Four sleeves in each combination lock store its code, one per number wheel. At 3,000 locks a year we need 12,000.

Datum: the wheel's middle, z along a 1.5 mm axle. The wheel is 2.6 mm wide with a 3.2 mm bore. In its face at z = -1.3 is a pocket 1.6 mm deep and 2.8 mm in radius, from which ten slots, 1.1 mm wide, run out to 3.8 mm radius. The sleeve must turn with the wheel in any of these ten positions, and let go when pushed 1.9 mm toward -z. Sleeves stand end to end at 7 mm pitch and push one another.

A plate with a bar from z = -5 to -2 presses on the sleeve from the side with up to 3 N. It must be held 3.9 mm from the axis, come 2.3 mm closer on the code, and no more than 0.6 mm closer one step (36°) away. Spilt drinks can get in.

The plate reads a round collar of 3.9 mm radius with one flat 1.6 mm from the axis, which gives the 2.3 mm. One step off, the flat's corner is 29.8° from the plate's direction and holds it at 3.9 x cos 29.8° = 3.4 mm, so it comes only 0.5 mm closer. The collar is 2.1 mm wide and stays on the bar in both positions.

A 0.8 mm bar across the hub forms two keys, out to 3.6 mm radius. They enter the wheel by 1.5 mm, so the 1.9 mm push frees them with 0.4 to spare. Their last 0.35 mm is pointed, to find a slot that is slightly out of line.

The 3 mm hub runs through the wheel to z = 3.5 and meets the next sleeve. Its 1.65 mm bore slides on the axle.

At 12,000 a year a zinc die casting suits this small shape. It is tumbled and nickel plated against spills.

The part in CadQuery (millimetres):

```python
"""Sleeve. Its origin is the middle of its wheel. The flat of its collar faces +x; its two keys are pointed."""

import math

import cadquery as cq

DRAFT = 2
WHEEL_W = 2.6
WHEEL_PITCH = 7
AXLE_D = 1.5
AXLE_PLAY = 0.15
COLLAR_R, COLLAR_W, FLAT, SLEEVE_D = 3.9, 2.1, 1.6, 3
KEY_W = 0.8
KEY_R = 3.6
KEY_L = 1.6
LEAD = (0.35, 0.25)  # lead-in of the keys, along and across the axle
COLLAR_FACE = -WHEEL_W / 2 - 0.1

face = cq.Workplane("XY", origin=(0, 0, COLLAR_FACE))
keys = (
    face.rect(KEY_W + 2 * 0.02, 2 * (KEY_R + 0.02))
    .workplane(offset=KEY_L - LEAD[0])
    .rect(KEY_W, 2 * KEY_R)
    .workplane(offset=LEAD[0])
    .rect(KEY_W - 2 * LEAD[1], 2 * (KEY_R - LEAD[1]))
    .loft(ruled=True)
)

flat_y = math.sqrt(COLLAR_R**2 - FLAT**2)
collar = (
    cq.Workplane("XY", origin=(0, 0, COLLAR_FACE - COLLAR_W))
    .moveTo(FLAT, flat_y)
    .threePointArc((-COLLAR_R, 0), (FLAT, -flat_y))
    .close()
    .extrude(COLLAR_W, taper=DRAFT / 2)
)

tube = (
    cq.Workplane("XY", origin=(0, 0, COLLAR_FACE))
    .circle(SLEEVE_D / 2)
    .extrude(WHEEL_PITCH - COLLAR_W, taper=DRAFT / 4)
)

sleeve = (
    keys.union(collar)
    .union(tube)
    .faces(">Z")
    .workplane(origin=(0, 0, 0))
    .hole(AXLE_D + AXLE_PLAY)
)

result = sleeve
```
